The underside of a surgical holding arm's round base needs a removable closure that also keeps the tubular cover in place. The cover has a 130 mm bore and, 18 mm above its lower rim, an inward ledge of 124 mm bore; pulling up on that ledge seats the cover. A chassis foot lies level with the ledge's underside and has M4 nuts at (-2, 0) and (36, 0) from the cover's axis. Two cable sockets with 20 mm flanges hang from the foot at (18, ±30) and must stay reachable. Cleaning fluid and splashes reach the area, and the closure comes off for repairs. We need 120 a year.

A flat disc does both jobs: the two screws pull it up toward the foot, and its edge lifts the ledge. I make it 129.4 mm across. That leaves 0.3 mm all round in the cover's bore and puts 2.7 mm of its edge under the ledge.

Foot and ledge are level, so a foot that is bent 0.3 mm too low would stop a plain disc early and leave the cover 0.3 mm loose. The disc's top therefore has a recess 0.5 mm deep and 123 mm across, which clears the foot, whose corners reach 60.8 mm from the axis. The edge keeps its full 2 mm and meets the ledge first; even that low foot then leaves the screws 0.2 mm to pull the disc tight.

It is laser cut from 2 mm 5052 sheet, which resists wet cleaning and needs no tool of its own. It has no bends or threads; after cutting, only the recess is milled, and black paint follows.

Two 23 mm holes clear the socket flanges by 1.5 mm all round, so the floor comes off with the sockets still fixed to the chassis. Two 4.5 mm holes take the M4 screws, with enough play for the disc to centre itself in the cover.

CAD program (CadQuery, mm):

```python
"""Base floor. Screwed to the chassis, it lifts the cover by its ledge against the base frame.
z = 0 is its underside, 16 mm above the cover's lower rim."""

import cadquery as cq

CLEARANCE = {3: 3.4, 4: 4.5, 5: 5.5, 8: 9}
BASE_D = 134
COVER_BORE = BASE_D - 4
CHASSIS_THICK = 2
INLETS, COVER_SCREWS = [(18, -30), (18, 30)], [(-2, 0), (36, 0)]

FLOOR_D = COVER_BORE - 0.6
FOOT_RECESS = (123, 0.5)  # across and deep: clears the chassis foot, so that the edge meets the cover's ledge first

result = (
    cq.Workplane("XY")
    .circle(FLOOR_D / 2)
    .extrude(CHASSIS_THICK)
    .cut(
        cq.Workplane("XY", origin=(0, 0, CHASSIS_THICK - FOOT_RECESS[1]))
        .circle(FOOT_RECESS[0] / 2)
        .extrude(FOOT_RECESS[1])
    )
    .cut(cq.Workplane("XY").pushPoints(INLETS).circle(23 / 2).extrude(CHASSIS_THICK))
    .cut(cq.Workplane("XY").pushPoints(COVER_SCREWS).circle(CLEARANCE[4] / 2).extrude(CHASSIS_THICK))
)
```
